A starter gear's steel hub needs a bearing on the engine's crankshaft. The journal is 32 mm f6 and the hub's seat 35 mm, ground, running from 10 to 31 mm above the crankshaft's shoulder. The gear's teeth pull sideways at 15 to 22 mm, with up to 6.7 kN in a kickback, but then gear and shaft turn together. Sliding comes later: the gear stands while the shaft spins in it at up to 8,000 rpm, almost unloaded. Oil enters from a hole in the journal and must also pass on to the hub's upper end, where two grooves lead it across the thrust face. Running play should be 0.06 to 0.09 mm, and 30,000 are needed a year.

At 8,000 rpm the journal slides at 13 m/s, so the bearing needs oil and a metal that forgives a moment without it. Phosphor bronze does that, with a tin flash for running in.

The bush is 16 mm long. Set at 12.5 mm it spans the height of the teeth, and 6.7 kN over 32 × 15.2 mm is only 14 MPa. It is turned from tube, with outside and bore in one chucking so that the wall of about 1.5 mm is even.

The outside is 35.05 mm, which gives 0.05 mm of interference in the seat. Pressing closes the bore by about as much, so it is made 32.09 mm and ends at 32.04, with 0.065 to 0.08 mm of play on the journal. A broached way, 4 mm wide and 0.5 mm deep, runs the full length and carries oil out at the end. Chamfers of 0.4 mm lead the bush in.

CAD program (OpenSCAD, mm):

```openscad
// Bush, drawn from its lower end, which sits 12.5 mm above the crankshaft's shoulder.

$fn = 96;

seat_d = 35;
bore_d = 32;
bush_length = 16;
bush_chamfer = 0.4;
bush_grip = 0.05;  // interference, by which the bore closes too
oil_gap = 0.04;  // with the journal's f6, the running play is 0.065 to 0.08
oil_way_width = 4;  // along the bore, under one of the hub's grooves
oil_way_depth = 0.5;
bush_bore_d = bore_d + oil_gap + bush_grip;

eps = 0.01;

module oil_way() {
    translate([0, -oil_way_width / 2, -eps])
        cube([bush_bore_d / 2 + oil_way_depth, oil_way_width, bush_length + 2 * eps]);
}

module bush() {
    outer_r = (seat_d + bush_grip) / 2;
    bore_r = bush_bore_d / 2;

    difference() {
        rotate_extrude()
            polygon([
                [bore_r + bush_chamfer, 0],
                [outer_r - bush_chamfer, 0],
                [outer_r, bush_chamfer],
                [outer_r, bush_length - bush_chamfer],
                [outer_r - bush_chamfer, bush_length],
                [bore_r + bush_chamfer, bush_length],
                [bore_r, bush_length - bush_chamfer],
                [bore_r, bush_chamfer]
            ]);
        oil_way();
    }
}

bush();
```
